We need a finger-tightened fitting that holds a 3.2 mm fluoropolymer suction tube in a PTFE block and seals round it. When loose, the tube must slide through. Two go in each bottle cap, so 40,000 a year.

Depths and heights are from the block's top face. The port has a 6.5 counterbore 2 deep, then 1/4-28 UNF thread (pitch 0.907), full to 8.2. A flat floor lies at 11, with a cone in it of 20° a side, from 4.6 down to a 3.4 bore.

An air valve stands 12.4 from the port's axis. Its stem is 8 across; above it a chamber 20 across has an underside that rises from 18.7 at the stem to 22.2 at the rim. The fitting must come out with the valve in place.

Liquid methanol, acetonitrile and water touch it, and must pick up nothing.

PFA is as inert as the block and can be moulded, which 40,000 threaded pieces call for.

The nose does the work of a ferrule. It tapers 13° a side against the seat's 20°, so its 4.3 tip, with under 0.5 of wall, touches first and is seated 11.5 deep. Half a turn further the seat is 0.33 narrower, and the 3.35 bore closes toward 3.0 on the tube. A shoulder meets the floor after one full turn, which leaves half a turn for scatter and creep.

The head is a hexagon, 6.2 across flats and 5.8 high, with four finger flutes. It starts 1.8 up, so 0.9 is still free at the stop. Overall length is 19.1; lifted clear of the port, the fitting passes under the chamber with about 2.5 to spare.

Two slides form the thread. The nose lies beyond them in unsplit steel, so no parting line crosses the seal. A funnel at the top guides the tube in.

The model, in build123d:

```python
"""Fitting."""

from math import radians, tan
from build123d import *

DRAFT = 0.7  # degrees
LEAN = tan(radians(DRAFT))
UP = (Align.CENTER, Align.CENTER, Align.MIN)
UNF_D = 6.35
UNF_PITCH = 0.907
PORT_DEPTH = 11
SEAT_MOUTH, SEAT_ANGLE = 4.6, 20  # cone in the port's floor
SCREW_DEPTH, ROOT_D, TIP_D, NOSE_ANGLE = 7.2, 5.3, 4.3, 13
NOSE_BITE = 0.04  # a side, as seated; a further half turn closes a fitting's bore onto the tube; the rest takes up scatter and creep
FITTING_TIGHT = -360
TIP_DEPTH = PORT_DEPTH + ((SEAT_MOUTH - TIP_D) / 2 + NOSE_BITE) / tan(radians(SEAT_ANGLE))
NOSE_DEPTH = PORT_DEPTH + UNF_PITCH * FITTING_TIGHT / 360
PILOT_DEPTH = SCREW_DEPTH + 0.6
HEAD_AF, HEAD_Z, HEAD_H, HEAD_TAPER, THREAD_TOP = 6.2, 1.8, 5.8, 1.5, 0.4
FLUTE_R, FLUTE_DEPTH, FUNNEL_D = 1.8, 0.5, 4.4
TUBE_BORE = 3.35  # for 3.2 mm (1/8 inch) tube


def turned(outline):
    """Revolves an outline of (radius, height) points about Z; a third number rounds that corner."""
    with BuildPart(mode=Mode.PRIVATE) as body:
        with BuildSketch(Plane.XZ) as section:
            Polygon(*[p[:2] for p in outline], align=None)
            for r, z, radius in (p for p in outline if len(p) == 3):
                fillet(section.vertices().sort_by_distance((r, z))[0], radius)
        revolve(axis=Axis.Z)
    return body.part


def screw_end():
    """Outline of the sealing nose, its shoulder and the start of the 1/4-28 thread, from the tip up."""
    root = TIP_D / 2 + (TIP_DEPTH - NOSE_DEPTH) * tan(radians(NOSE_ANGLE))
    return [(TIP_D / 2, -TIP_DEPTH), (root, -NOSE_DEPTH), (ROOT_D / 2 - (NOSE_DEPTH - PILOT_DEPTH) * LEAN, -NOSE_DEPTH),
            (ROOT_D / 2, -PILOT_DEPTH), (UNF_D / 2, -SCREW_DEPTH)]


top, flat = HEAD_Z + HEAD_H, HEAD_AF / 2
with BuildPart() as fitting:
    with BuildSketch(Plane.XY.offset(HEAD_Z)):
        RegularPolygon(flat, 6, major_radius=False)
    extrude(amount=HEAD_H, taper=HEAD_TAPER)
    add(turned([(flat - 0.3, top), (flat + 1, top - 0.6), (flat + 1, top)]), mode=Mode.SUBTRACT)
    # Finger flutes in four of the six flats
    for a in (30, 150, 210, 330):
        with Locations(Rot(0, 0, a) * Pos(flat + FLUTE_R - FLUTE_DEPTH, 0, HEAD_Z + 1.7) * Rot(0, -DRAFT, 0)):
            Sphere(FLUTE_R, mode=Mode.SUBTRACT)
            Cylinder(FLUTE_R, HEAD_H, align=UP, mode=Mode.SUBTRACT)
    add(turned([(0, -TIP_DEPTH), *screw_end(), (UNF_D / 2, THREAD_TOP), (ROOT_D / 2, THREAD_TOP + 0.4), (ROOT_D / 2, HEAD_Z), (0, HEAD_Z)]))
    # The bore is closest at the tip, and has a funnel for the tube
    add(turned([(0, -TIP_DEPTH), (TUBE_BORE / 2, -TIP_DEPTH), (TUBE_BORE / 2 + 0.2, top - 1.1), (FUNNEL_D / 2, top), (0, top)]), mode=Mode.SUBTRACT)

result = fitting.part
```
